This part closes the gear room of a mini servo, holds the upper ends of its axes and mounts it in a tray. Sizes are in mm from the middle of the servo's underside, x toward the output, z up.

- Joint: z 15.4, 36 x 15 outline. The deck's lips, 34 x 13 outside and 0.9 high, locate the cover from within; a 0.4 seal in the deck's groove, its middle 0.75 in from the outline, presses on the rim. Four thread-forming M1.6 screws come from below at (±15.8, ±5.3), tips at z 22.65.
- Tray face: z 18.7; four grommets for 4.1 holes on 42.4 x 7.4, slipped in from the ends.
- Output, x 6: bearing 10 outside, z 25 to 27.5, 115 N sideways; 5.9 shaft with a 0.6 O-ring in a 5.15 groove; 12.9 wheel at z 19 to 22.
- Bush, x -2.55: 3 body, flange seat z 24.95, top z 27.15.
- Idler pin, x -9.15: 1.18, top z 26.6.
- Stop pin: 2.8 head, 4.5 from the output axis, z 22 to 24.1; halt it at ±95° against 149 N.
- The horn sweeps above z 29.25.
- Dust and splash; 20,000 yearly.

Bearing seat, pin seats, stops and mounting ears all have to hold position to one another, so I mould them as one piece in PA6-GF30, parted at the ears' underside.

The side walls are about 0.95 mm. Round the output wheel they are relieved to a 13.35 mm bore, because the 12.9 mm wheel would otherwise run too close. A 0.9 mm ring hangs from the roof to hold the bearing, and bosses come down to the bush and the idler pin.

The shaft hole is 6.2 mm. That leaves 0.525 mm over the groove and squeezes the O-ring by 12%.

Each stop is hollowed to the pin, but the bearing's way in leaves 1 x 1.7 mm of contact: 88 MPa, to be tested. Screw pilots of 1.35 mm start at z 18.9 and give 3.75 mm of thread. The ears are 2.1 mm thick, with 2.4 mm slots from the grommet holes to the tips.

CAD program (build123d, mm):

```python
"""Gear cover."""

from math import cos, radians, sin, tan
from build123d import *

LENGTH, WIDTH, CORNER = 36, 15, 1
SEAM_Z = 15.4
WALL, DRAFT, SHOW_DRAFT = 1, 0.6, 1
PLAY, ROOT_FILLET = 0.05, 0.25
LEAD_IN = 0.3
SCREW_X, SCREW_Y = 15.8, 5.3
CORNERS = [(sx * SCREW_X, sy * SCREW_Y) for sx in (-1, 1) for sy in (-1, 1)]
SCREW_CLEAR = 1.8
SCREW_PILOT = 1.35
MESH_1, MESH_2, MESH_3, MESH_4 = (7, 34, 0.6, 0.04), (9, 35, 0.5, 0.03), (9, 35, 0.5, 0.02), (15, 42, 0.5, 0.03)
MODULE = 0.3
PINION_TIP = 1.4
GEAR_PLAY = 0.03  # of each compound gear on its pin, before the wheel is pressed on
GEAR_LEAD_IN = 0.15  # chamfers of the small pieces
END_PLAY, OUTPUT_END_PLAY = 0.2, 0.15  # at their worst, 0.15 stays between the tooth ends of gears that don't mesh


def centre_distance(mesh):
    return MODULE * (mesh[0] + mesh[1]) / 2


def pinion(mesh):
    return mesh[0], mesh[2], PINION_TIP - mesh[2], mesh[3] / 2


def wheel(mesh):
    return mesh[1], -mesh[2], 1, mesh[3] / 2


OUTPUT_X = 6
CENTRE_X = OUTPUT_X - centre_distance(MESH_4)
IDLER_X = CENTRE_X - centre_distance(MESH_3)
CENTRE_PIN, IDLER_PIN = (1.49, 13.8), (1.18, 10)  # diameter and length
CENTRE_BORE, IDLER_BORE = CENTRE_PIN[0] + GEAR_PLAY, IDLER_PIN[0] + GEAR_PLAY
LOWER_BUSH_Z, IDLER_BOSS_Z = 14.85, 18.6  # the thrust faces under gears 1 and 2
BUSH_D = 3
BUSH_FLANGE = 0.3
COVER_BUSH = (CENTRE_PIN[0], 2.5)
IDLER_PIN_Z = 16.6
GEAR_1 = dict(z=LOWER_BUSH_Z + PLAY, pinion=pinion(MESH_2), length=3.9, bore=CENTRE_BORE,
              wheel=wheel(MESH_1), face=0.9, hub=None, recess=(0, 0), seat=(0, 0.9, 2.9))
GEAR_2 = dict(z=IDLER_BOSS_Z + PLAY, pinion=pinion(MESH_3), length=5.9, bore=IDLER_BORE,
              wheel=wheel(MESH_2), face=1, hub=4.8, recess=(3.5, 1.7), seat=(0.1, 1.6, 2.9))
GEAR_3 = dict(z=GEAR_1["z"] + GEAR_1["length"] + PLAY, pinion=pinion(MESH_4), length=5.7, bore=CENTRE_BORE,
              wheel=wheel(MESH_3), face=2, hub=None, recess=(0, 0), seat=(3.6, 2, 4.7))
UPPER_BUSH_Z = LOWER_BUSH_Z + GEAR_1["length"] + GEAR_3["length"] + END_PLAY
PIN_BOSS_Z = IDLER_BOSS_Z + GEAR_2["length"] + END_PLAY
PIN_FLOAT = 0.1  # room over the pins' ends
OUTPUT_Z = 16.3
UPPER_BEARING = (6, 10, 2.5)
JOURNAL_AT = 8.7
UPPER_BEARING_Z = OUTPUT_Z + JOURNAL_AT
BEARING_SEAT_Z = UPPER_BEARING_Z + UPPER_BEARING[2] + OUTPUT_END_PLAY
STOP_RADIUS = 4.5
STOP_ANGLE = 95
STOP_HEAD = (2.8, 2.1)
EAR_Z, EAR, EAR_SPAN, EAR_BLEND = 18.7, 2.1, 48.8, 0.4
EAR_HOLE, EAR_PITCH, EAR_SLOT = 4.1, (42.4, 7.4), 2.4  # for the grommets of a mini servo tray
SHOULDER = [(-18, 24), (-10, 26.5), (-9.4, 27.4), (9.3, 27.4), (18, 24.2)]  # top of the side walls: x, z
ROOF = [(-16.7, 23.9), (-14.25, 27.95), (-12.3, 27.95), (-11.8, 28.3), (-3.3, 28.3), (-2.9, 28.05), (13.5, 28.05), (15.6, 24.2)]
ROOF_WIDTH, ROOF_DRAFT, EDGE, CREASE = 13.3, 2, 0.25, 0.35
BOSS_D, BOSS_RIM_Z, BOSS_Z, BOSS_FLAT_D, SHAFT_HOLE = 12.2, 28.45, 29, 7, 6.2
LABEL_X, LABEL, LABEL_CORNER, LABEL_Z = -7.55, (7.6, 11.8, 0.15), 1, 28.15
CEILING = [(-18, 22.95), (-9, 25.8), (-8.6, 26.4), (9.1, 26.4), (18, 23.1)]  # under the shoulder
ATTIC = [(-15.9, 23.2), (-13.6, 27), (12.9, 27), (15, 23.2)]  # under the roof
WHEEL_RELIEF_D, CORNER_POST, PILOT_Z, PILOT_END_Z = 13.35, 3.5, 18.9, 23.6
SEAT_WALL, SEAT_Z, STOP_Z = 0.9, 24.8, 22.4
STOP_BLOCK, STOP_RIB = (2.8, 5.2, 4, WIDTH / 2), (1.6, 3.2, 4.4, 5.3)  # x from and to, y from and to
RACE_RELIEF_D, RACE_RELIEF = 8.6, 0.1
BUSH_BOSS_D, BOSS_WEB, PIN_BOSS_D = 4.8, 2.8, 3
UP = (Align.CENTER, Align.CENTER, Align.MIN)


def level(z):
    return Plane.XY.offset(z)


def taper_pin(x, y, z0, z1, d, draft=DRAFT, mode=Mode.ADD):
    """A drafted boss or hole: d across at z0, narrowing toward z1."""
    height = abs(z1 - z0)
    radii = (d / 2, d / 2 - height * tan(radians(draft)))
    with Locations((x, y, min(z0, z1))):
        Cone(*(radii if z1 > z0 else radii[::-1]), height, align=UP, mode=mode)


def taper_block(x, y, z0, z1, length, width, corner=0, draft=DRAFT, mode=Mode.ADD):
    """A drafted wall, rib or pocket: length by width at z0, narrowing toward z1."""
    with BuildSketch(Plane((x, y, z0), x_dir=(1, 0, 0), z_dir=(0, 0, z1 - z0))) as plan:
        RectangleRounded(length, width, corner) if corner else Rectangle(length, width)
    extrude(plan.sketch, amount=abs(z1 - z0), taper=draft, mode=mode)


def side_profile(top_line, bottom_z, blend=0):
    """The side view under a line of (x, z) points, whose creases may be blended."""
    with BuildSketch(Plane.XZ) as side:
        Polygon((top_line[0][0], bottom_z), (top_line[-1][0], bottom_z), *top_line[::-1], align=None)
        if blend:
            fillet(side.vertices().filter_by_position(Axis.X, top_line[1][0] - PLAY, top_line[-2][0] + PLAY), blend)
    return side.sketch


def half_section(*points):
    """The half section of a round piece, from (radius, z) points."""
    with BuildSketch(Plane.XZ) as section:
        Polygon(*points, align=None)
    return section.sketch


def cover_ears():
    """The ears, with rounded upper edges and a blend into the end walls."""
    top = EAR_Z + EAR
    with BuildPart() as blend:
        taper_block(0, 0, EAR_Z, top, EAR_SPAN, 2 * WIDTH)
        taper_block(0, 0, EAR_Z, top + WALL, LENGTH, WIDTH, CORNER, SHOW_DRAFT)
        fillet(blend.faces().filter_by(Plane.XY).sort_by(Axis.Z)[1].inner_wires()[0].edges(), EAR_BLEND)
        taper_block(0, 0, EAR_Z + WALL, BOSS_Z, LENGTH + 2 * WALL, WIDTH - 3 * EDGE, draft=SHOW_DRAFT, mode=Mode.INTERSECT)
    with BuildPart() as ears:
        taper_block(0, 0, EAR_Z, top, EAR_SPAN, WIDTH, CORNER, SHOW_DRAFT)
        # Grommet holes, open to the ears' tips
        with BuildSketch(level(EAR_Z)) as keyholes:
            with GridLocations(*EAR_PITCH, 2, 2):
                Circle(EAR_HOLE / 2)
            with GridLocations(EAR_SPAN, EAR_PITCH[1], 2, 2):
                Rectangle(EAR_SPAN - EAR_PITCH[0], EAR_SLOT)
        extrude(amount=EAR, mode=Mode.SUBTRACT)
        fillet(ears.edges().group_by(Axis.Z)[-1], EDGE)
        add(blend.part)
    return ears.part


def cover_skin():
    """The outside of the gear cover as one solid."""
    with BuildPart() as walls:
        taper_block(0, 0, EAR_Z, BOSS_Z, LENGTH, WIDTH, CORNER, SHOW_DRAFT)
        extrude(side_profile(SHOULDER, SEAM_Z), amount=WIDTH, both=True, mode=Mode.INTERSECT)
        tops = [f for f in walls.faces() if f.normal_at().Z > 0.3]
        rim = [e for f in tops for e in f.edges() if sum(e in g.edges() for g in tops) == 1]
        fillet(rim, EDGE)
    with BuildPart() as roof:
        taper_block(0, 0, ROOF[0][1] - WALL, BOSS_Z, LENGTH, ROOF_WIDTH, draft=ROOF_DRAFT)
        extrude(side_profile(ROOF, EAR_Z, CREASE), amount=WIDTH, both=True, mode=Mode.INTERSECT)
        fillet([e for e in roof.edges() if e.center().Z > ROOF[-1][1] + WALL and abs(e.center().Y) > 1], EDGE)
    with BuildPart() as boss:
        revolve(half_section((0, ATTIC[1][1]), (BOSS_D / 2, ATTIC[1][1]), (BOSS_D / 2 - 0.1, BOSS_RIM_Z), (BOSS_FLAT_D / 2, BOSS_Z), (0, BOSS_Z)), Axis.Z)
        fillet(boss.edges().filter_by(GeomType.CIRCLE).filter_by_position(Axis.Z, BOSS_RIM_Z - 0.01, BOSS_RIM_Z + 0.01), EDGE)
    with BuildPart() as skin:
        add(walls.part)
        add(roof.part)
        add(boss.part.moved(Pos(OUTPUT_X, 0)))
        taper_block(0, 0, EAR_Z, SEAM_Z, LENGTH, WIDTH, CORNER)
        add(cover_ears())
        taper_block(LABEL_X, 0, LABEL_Z, BOSS_Z, LABEL[0] + 0.2, LABEL[1] + 0.2, LABEL_CORNER + 0.1, 0, Mode.SUBTRACT)
    return skin.part


def cover_room():
    """The room for the gears inside the cover, with its posts, bosses and stops left standing."""
    inside_length, inside_width = LENGTH - 2 * (WALL - PLAY), WIDTH - 2 * (WALL - PLAY)
    with BuildPart() as attic:
        taper_block(0, 0, PILOT_Z, BOSS_Z, LENGTH, ROOF_WIDTH - 2 * WALL)
        extrude(side_profile(ATTIC, SEAM_Z), amount=WIDTH, both=True, mode=Mode.INTERSECT)
        fillet(attic.edges().filter_by_position(Axis.Z, ATTIC[0][1] + WALL, BOSS_Z), ROOT_FILLET)
    with BuildPart() as stop:
        for x0, x1, y0, y1 in (STOP_BLOCK, STOP_RIB):
            taper_block((x0 + x1) / 2, (y0 + y1) / 2, STOP_Z, BOSS_Z, x1 - x0, y1 - y0, draft=-DRAFT)
        pin_x, pin_y = OUTPUT_X + STOP_RADIUS * cos(radians(STOP_ANGLE)), STOP_RADIUS * sin(radians(STOP_ANGLE))
        taper_pin(pin_x, pin_y, STOP_Z, BOSS_Z, STOP_HEAD[0] + 0.02, mode=Mode.SUBTRACT)
    with BuildPart() as room:
        taper_block(0, 0, SEAM_Z, BOSS_Z, inside_length, inside_width)
        taper_pin(OUTPUT_X, 0, SEAM_Z, STOP_Z, WHEEL_RELIEF_D)
        extrude(side_profile(CEILING, SEAM_Z), amount=WIDTH, both=True, mode=Mode.INTERSECT)
        add(attic.part)
        for x, y in CORNERS:
            taper_block(x * (1 + 1 / SCREW_X), y * (1 + 1 / SCREW_Y), SEAM_Z, BOSS_Z, CORNER_POST + 2, CORNER_POST + 2, CORNER_POST / 2, -DRAFT, Mode.SUBTRACT)
        taper_pin(OUTPUT_X, 0, SEAT_Z, BOSS_Z, UPPER_BEARING[1] + 2 * SEAT_WALL, -DRAFT, Mode.SUBTRACT)
        taper_pin(CENTRE_X, 0, UPPER_BUSH_Z + BUSH_FLANGE, BOSS_Z, BUSH_BOSS_D, -DRAFT, Mode.SUBTRACT)
        taper_block(CENTRE_X + BUSH_BOSS_D / 2, 0, UPPER_BUSH_Z + BUSH_FLANGE, BOSS_Z, 2 * WALL, BOSS_WEB, draft=-DRAFT, mode=Mode.SUBTRACT)
        taper_pin(IDLER_X, 0, PIN_BOSS_Z, BOSS_Z, PIN_BOSS_D, -DRAFT, Mode.SUBTRACT)
        add(stop.part, mode=Mode.SUBTRACT)
        add(stop.part.mirror(Plane.XZ), mode=Mode.SUBTRACT)
    return room.part


seat_r, hole_r, hole_z = UPPER_BEARING[1] / 2, SHAFT_HOLE / 2, BEARING_SEAT_Z + RACE_RELIEF
with BuildPart() as cover:
    add(cover_skin())
    add(cover_room(), mode=Mode.SUBTRACT)
    # Bearing seat, and the shaft hole with its lead-in for the O-ring
    bore = half_section((0, STOP_Z - 0.1), (seat_r + 0.08, STOP_Z - 0.1), (seat_r + PLAY, SEAT_Z + 0.05), (seat_r, SEAT_Z + 0.35), (seat_r, BEARING_SEAT_Z),
                        (RACE_RELIEF_D / 2, BEARING_SEAT_Z), (RACE_RELIEF_D / 2, hole_z), (hole_r + GEAR_LEAD_IN, hole_z), (hole_r, hole_z + 0.2),
                        (hole_r, BOSS_Z), (0, BOSS_Z))
    revolve(bore.moved(Pos(OUTPUT_X, 0)), Axis((OUTPUT_X, 0, 0), (0, 0, 1)), mode=Mode.SUBTRACT)
    # Seats of the bush and the idler pin
    with Locations((CENTRE_X, 0, UPPER_BUSH_Z)):
        Cylinder(BUSH_D / 2, COVER_BUSH[1] + PIN_FLOAT, align=UP, mode=Mode.SUBTRACT)
    with Locations((IDLER_X, 0, PIN_BOSS_Z)):
        Cylinder(IDLER_PIN[0] / 2, IDLER_PIN_Z + IDLER_PIN[1] + PIN_FLOAT - PIN_BOSS_Z, align=UP, mode=Mode.SUBTRACT)
    taper_pin(IDLER_X, 0, PIN_BOSS_Z, PIN_BOSS_Z + LEAD_IN, IDLER_PIN[0] + 2 * LEAD_IN, 45, Mode.SUBTRACT)
    # Clearance and pilot holes of the case screws
    for x, y in CORNERS:
        taper_pin(x, y, SEAM_Z, PILOT_Z, SCREW_CLEAR + 0.05, mode=Mode.SUBTRACT)
        taper_pin(x, y, PILOT_Z, PILOT_END_Z, SCREW_PILOT, mode=Mode.SUBTRACT)

result = cover.part
```
